This part carries a turning column of about 6 kg, plus 2 kg hung 155 mm from the axis. Heights run from its top face, negative downward. On top sits a plate, 124 mm wide and reaching from x = -95 to 69, with a 36.05 mm bore, four M6 screws on an 86 mm circle at ±15° and ±118°, and a Ø4 dowel at x = -42.

Below, two 51108 thrust bearings (40 x 60 x 13) lie at -58 to -45 and -79 to -66, with a bronze bush of 40.06 bore between them and an M40 x 1.5 nut, 7 high, underneath. A gear wheel of 52 bore turns on the part from -45 to -35, and its springs and Ø65 shim push up against -31. The housing's Ø96 pocket opens at -21 and must stay dry. Leads with plugs 12 mm wide pass down the middle; their clamp needs two M3 on a 31.5 mm circle underneath. An acetal bush, 25.05 outside and 22 in the bore, is pressed 6 mm into the spindle's mouth. A Ø4 pin, 20 long, sticks out radially at -92.5°, height -14.75, with its tip 59 mm from the axis. Yearly need: 40.

Everything here shares one axis, so table and spindle are one piece of 6061, with spindle, bore and wheel journal turned in one chucking.

The Ø40 spindle runs from -87 to -45 and ends in 10 mm of M40 x 1.5 thread, so the nut can preload both bearings against the shoulder at -45. Above it a 51.95 mm journal lets the wheel turn with 0.05 mm of play. A Ø74 hub gives the shim its face at -31.

The disc is Ø100, 2 mm beyond the pocket's rim all round. A drop on its edge could bridge the 2 mm gap to the housing and creep in, but the plate on top overhangs the disc by 12 mm or more, so spills drip clear of it. Neither seals the pocket against a flood. The disc is 19 mm thick, which leaves 2.5 mm under the full bore of the M6 tap drills and 1 mm under their points. A Ø36 spigot, 3 mm high, centres the plate.

The 25 mm bore passes the plugs, takes the bush and leaves a 7.5 mm spindle wall, enough for the two M3 threads in its end. The pin is pressed 11 mm into the rim.

The model, in FreeCAD:

```python
"""Index table."""

import FreeCAD as App
import Part
from FreeCAD import Vector
from math import cos, radians, sin

PITCH = {3: 0.5, 4: 0.7, 5: 0.8, 6: 1.0, 8: 1.25}  # ISO 261 coarse
TAP_DRILL = {3: 2.5, 4: 3.3, 5: 4.2, 6: 5.0, 8: 6.8}
PILOT_PITCHES = 2  # a blind tap drill runs so far past its thread
LEAD_IN = 0.5
DOWEL_PRESS = 0.02
THRUST_BORE = 40
THRUST_H = 13
SENSOR_H = 12.5
WAVE_T = 0.7
WAVE_H = 2.8
STATIONS = 6
STATION_STEP = 37
SWING = STATION_STEP * (STATIONS - 1)
STATION_ANGLES = [270 - SWING / 2 + k * STATION_STEP for k in range(STATIONS)]
HOUSING_H = 48
FLOOR_Z = (3, 11)  # the housing's floor between the two thrust bearings, from the housing's underside; TABLE_Z is the table's top from there
WHEEL_T = 10
WHEEL_Z = FLOOR_Z[1] + THRUST_H
WHEEL_BORE = 52
WHEEL_PLAY = 0.05
CLUTCH_SPRINGS = 2
CLUTCH_SHIM_T = 0.5
CLUTCH_H = WAVE_H + (CLUTCH_SPRINGS - 1) * WAVE_T
TABLE_D, TABLE_T, TABLE_GAP, TABLE_HUB_D, TABLE_BORE, TABLE_SPIGOT_D, TABLE_SPIGOT_H = 100, 19, 2, 74, 25, 36, 3
TABLE_Z = HOUSING_H + TABLE_GAP + TABLE_T
TABLE_HUB_Z = WHEEL_Z + WHEEL_T + CLUTCH_H + CLUTCH_SHIM_T - TABLE_Z
RING_NUT_H = 7
RING_NUT_Z = FLOOR_Z[0] - THRUST_H - RING_NUT_H
SPINDLE_END = RING_NUT_Z - 1 - TABLE_Z
ARBOR_TURN = 120
ARBOR_PCD = 31.5
TABLE_PCD, TABLE_SCREW_ANGLES = 86, (-118, -15, 15, 118)  # clear of the column's two side walls, where a key reaches
TABLE_DOWEL = (-42, 0)
HOME_ANGLE = 90
DOG_TIP = 59
DOG_L = 20
DOG_D = 4
COLUMN_TURN = STATION_ANGLES[0] - 180
DOG_ANGLE = HOME_ANGLE - SWING - COLUMN_TURN
DOG_Z = HOUSING_H + SENSOR_H / 2 - TABLE_Z
UP, DOWN = Vector(0, 0, 1), Vector(0, 0, -1)


def polar(radius, angles, z=0):
    return [Vector(radius * cos(radians(a)), radius * sin(radians(a)), z) for a in angles]


TABLE_SCREWS = polar(TABLE_PCD / 2, TABLE_SCREW_ANGLES)
# kind, size, the way the mouth faces, points, depth
TABLE_HOLES = {
    "plate": ("tap", 6, UP, TABLE_SCREWS, 14.5),
    "dowel": ("ream", 4 - DOWEL_PRESS, UP, [Vector(*TABLE_DOWEL, 0)], 8),
    "arbor": ("tap", 3, DOWN, polar(ARBOR_PCD / 2, (ARBOR_TURN, ARBOR_TURN + 180), SPINDLE_END), 8.5),
    "dog": ("ream", DOG_D - DOWEL_PRESS, polar(1, [DOG_ANGLE])[0], polar(TABLE_D / 2, [DOG_ANGLE], DOG_Z), TABLE_D / 2 + DOG_L - DOG_TIP)}


def drill(part, table):
    """Cuts a table's holes into the part."""
    for kind, d, way, points, deep in table.values():
        steps = [(d, deep)]
        if kind == "tap":
            steps.append((TAP_DRILL[d], deep + PILOT_PITCHES * PITCH[d]))
        for p in points:
            for across, depth in steps:
                part = part.cut(Part.makeCylinder(across / 2, depth, p, way * -1))
    return part


def shank(steps, end, c=LEAD_IN):
    """Radius and height along a turned outside; steps: (diameter, z where it begins). Outer corners get a chamfer c."""
    points = []
    for k, (d, z) in enumerate(steps):
        top = steps[k + 1][1] if k + 1 < len(steps) else end
        before, after = steps[k - 1][0] if k else 0, steps[k + 1][0] if k + 1 < len(steps) else 0
        points += [(d / 2 - c, z), (d / 2, z + c)] if d - before > 3 * c else [(d / 2, z)]
        points += [(d / 2, top - c), (d / 2 - c, top)] if d - after > 3 * c else [(d / 2, top)]
    return points


def solid(points):
    """The turned solid inside an outside profile."""
    outline = [(0, points[0][1]), *points, (0, points[-1][1]), (0, points[0][1])]
    face = Part.Face(Part.makePolygon([Vector(r, 0, z) for r, z in outline]))
    return face.revolve(Vector(0, 0, 0), UP, 360)


TABLE_PROFILE = shank([(THRUST_BORE, SPINDLE_END), (WHEEL_BORE - WHEEL_PLAY, WHEEL_Z - TABLE_Z), (TABLE_HUB_D, TABLE_HUB_Z), (TABLE_D, -TABLE_T), (TABLE_SPIGOT_D, 0)],
                      TABLE_SPIGOT_H, 1)

table = solid(TABLE_PROFILE)

# The bore, with a lead-in at each mouth
top, bottom = Vector(0, 0, TABLE_SPIGOT_H), Vector(0, 0, SPINDLE_END)
table = table.cut(Part.makeCylinder(TABLE_BORE / 2, TABLE_SPIGOT_H - SPINDLE_END, bottom))
table = table.cut(Part.makeCone(TABLE_BORE / 2 + LEAD_IN, TABLE_BORE / 2, LEAD_IN, top, DOWN))
table = table.cut(Part.makeCone(TABLE_BORE / 2 + LEAD_IN, TABLE_BORE / 2, LEAD_IN, bottom, UP))

table = drill(table, TABLE_HOLES)

result = table
Part.show(result)
```
